Two slotted discs, one above the other, tell a machine where its axes stand. Each is read by a fork sensor on a post of its own. At two posts a machine, 50 are needed a year, and one part should serve both places.
- The posts stand on a plate. Two M3 screws come up through it, 9 apart, across the direction to the disc's axis. The point midway between them is 63 from that axis.
- The discs are 104 across and 1 thick, with mid-planes 17.5 and 27 above the plate.
- The sensor is 24.5 x 6.3, with two M3 holes 19 apart, one above the other, and a 3.1 gap midway between them. Its base rests against the post, 58 from the disc's axis.
- Behind the post there is free room of at least 15. On one side of it a fixed round pillar leaves 8.8, measured from the post's middle.
- No load but the sensor's lead. Dry.

For the sensor only height and squareness matter, since a 1 mm disc runs in a 3.1 mm gap. A length of 10 x 16 mm 6061 flat bar, sawn to 42 mm, does that, with all holes made in one jig.

The post has four M3 holes through its 10 mm thickness: at 8 and 27 mm for the lower disc, at 17.5 and 36.5 mm for the upper. Each pair is 19 mm apart round its disc's mid-plane, so the same post fits both places. The sensor fits either pair, though, and on the wrong one it reads the other disc, so the assembly drawing must show which pair each post uses. At 42 mm it backs the whole upper sensor, which ends at 39.3 mm.

Two M3 threads, 8 mm deep, enter from below at ±4.5 mm. They pass the lowest cross hole with 1.5 mm of metal between, and keep 2 mm to the bar's edge. The bar must not be wider than 16 mm: it clears the pillar beside it by only 0.8 mm.

The part in CadQuery (millimetres):

```python
"""Sensor post."""

import cadquery as cq

PITCH = {2.5: 0.45, 3: 0.5, 4: 0.7, 5: 0.8, 6: 1.0}
SHEET = 1.5
BOTTOM_Z = 10
FLOOR_Z = BOTTOM_Z + SHEET
STANDOFF_H, DRIVE_T = 50, 8
DRIVE_Z = FLOOR_Z + STANDOFF_H
DRIVE_TOP = DRIVE_Z + DRIVE_T
BEARING_W = 7
SHAFT_Z = 31
SHAFT_HEAD_H = 8
SHORT_SPACER = 22
HOUSING_Z = SHAFT_Z + SHAFT_HEAD_H
HOUSING_H = 2 * BEARING_W + SHORT_SPACER
PULLEY_W = 11
COLUMN_PULLEY_BOSS = 0.5
COLUMN_PULLEY_Z, CAROUSEL_PULLEY_Z = HOUSING_Z + HOUSING_H + COLUMN_PULLEY_BOSS, 97
DISC_T = 1
POST_SIZE = (10, 16, 42)
POST_SCREW_Y = 4.5
POST_THREAD = 8
FORK_HOLES = 19

DISC_Z = (COLUMN_PULLEY_Z + PULLEY_W, CAROUSEL_PULLEY_Z - DISC_T)
POST_HOLES_Z = [[z + DISC_T / 2 + side * FORK_HOLES / 2 - DRIVE_TOP for side in (-1, 1)] for z in DISC_Z]


def tapped(points, d, depth):
    """Blind threads going up from the points; the core hole goes three pitches deeper."""
    pitch = PITCH[d]
    places = cq.Workplane("XY").pushPoints(points)
    thread = places.circle(d / 2).extrude(depth)
    core = cq.Workplane("XY").pushPoints(points).circle((d - pitch) / 2).extrude(depth + 3 * pitch)
    return thread.union(core)


fork_holes = (
    cq.Workplane("YZ")
    .pushPoints([(0, z) for pair in POST_HOLES_Z for z in pair])
    .circle(3 / 2)
    .extrude(POST_SIZE[0], both=True)
)

post = (
    cq.Workplane("XY")
    .box(*POST_SIZE, centered=(True, True, False))
    .cut(fork_holes)
    .cut(tapped([(0, -POST_SCREW_Y), (0, POST_SCREW_Y)], 3, POST_THREAD))
)

result = post
```
